Each side of a cabinet stand needs a bottom member that links two legs and carries two castors.

Requirements, measured from the rear end of the 680 mm deep frame:
- The legs are tubes 30 mm wide and 40 mm deep, with 2 mm walls, rising at both ends. The corners must be closed.
- Castor axes lie at 20 and 660 mm. Their M12 stems, 25 mm long, enter from below.
- A cross beam butts against the inner side at 340 mm, with its axis 20 mm above the frame's underside. It has an M10 thread in its end.
- The beam's screw enters from outside; its head is 16 mm across and 10 mm high and must lie inside the frame.
- One castor may carry 1,050 N, with its wheel trailing 38 mm from the stem.
- One design should serve left and right.
- Annual need: 2,000.

Closed corners and a hidden beam screw both suit a tube. The rail is sawn from 30 x 40 x 2 mm S235, mitred at 45 degrees, drilled, welded into the frame and powder coated. Its lower face is 680 mm long and its upper face 600 mm.

Two 16 mm holes in the lower face, 20 mm from the ends, take M12 rivet nuts. The 2 mm wall alone would hold little more than one 1.75 mm thread pitch. The castors sit directly under the legs, so the vertical load does not have to cross the rail's span. The trailing wheel adds a moment of 1,050 x 38 = 39,900 N mm, about 40 N m. In the tube, with its section modulus of 2,800 mm³, this causes only 14 MPa. The weak spot is the 2 mm wall round each rivet nut, which takes the same moment within the tube's 30 mm width. That seat is not yet proven: before series production, load a castor with 1,050 N, its wheel turned along and then across the rail. If the wall yields, a 2 mm plate must be welded against its inner face before the frame is joined, and the 16 mm hole drilled through both, so that the nut clamps 4 mm of steel.

At mid-length, a 20 mm hole in the outer side admits the beam's screw head, and an 11 mm hole opposite passes its thread. All holes are symmetrical about the middle. Turning the rail end for end therefore makes it fit the other side.

The part in FreeCAD (millimetres):

```python
"""Foot rail. The origin is the tube's centre; z runs along the rail, +y points down and -x to the outer side."""

import FreeCAD as App
import Part
from FreeCAD import Vector

CLEAR = {3: 3.4, 4: 4.5, 5: 5.5, 6: 6.6, 8: 10, 10: 11}  # clearance holes
SIDES = (-1, 1)
TUBE_W, TUBE_H, TUBE_WALL, TUBE_R = 30, 40, 2, 3
STAND_DEPTH = 680
ACCESS = 20
RIVET_NUT_HOLE = 16
CASTOR_Y = (-TUBE_H / 2, TUBE_H / 2 - STAND_DEPTH)


def inset(size, rim):
    return size[0] - 2 * rim, size[1] - 2 * rim


def bolt_holes(side, z):
    return [((side * TUBE_W / 2, 0, z), (-side, 0, 0), ACCESS, 10), ((-side * TUBE_W / 2, 0, z), (side, 0, 0), CLEAR[10], 8)]


def rounded_bar(width, height, radius, length):
    bar = Part.makeBox(width, height, length, Vector(-width / 2, -height / 2, -length / 2))
    return bar.makeFillet(radius, [e for e in bar.Edges if abs(e.Length - length) < 1e-6])


FOOT_RAIL_HOLES = bolt_holes(-1, 0) + [((0, TUBE_H / 2, y + STAND_DEPTH / 2), (0, -1, 0), RIVET_NUT_HOLE, 8) for y in CASTOR_Y]
length = STAND_DEPTH
holes = FOOT_RAIL_HOLES
mitred = True
height = TUBE_H

part = rounded_bar(TUBE_W, height, TUBE_R, length)
part = part.cut(rounded_bar(*inset((TUBE_W, height), TUBE_WALL), TUBE_R - TUBE_WALL, length))

for end in SIDES if mitred else ():
    # 45 degree wedge, full length left at the +y wall
    low = end * (length / 2 - 1.5 * height)
    high = end * (length / 2 + height / 2)
    wedge = Part.makePolygon([
        Vector(-TUBE_W, -height, low),
        Vector(-TUBE_W, height, high),
        Vector(-TUBE_W, -height, high),
        Vector(-TUBE_W, -height, low),
    ])
    part = part.cut(Part.Face(wedge).extrude(Vector(2 * TUBE_W, 0, 0)))

for spot, along, d, depth in holes:
    part = part.cut(Part.makeCylinder(d / 2, depth, Vector(*spot), Vector(*along)))

result = part.removeSplitter()
Part.show(result)
```
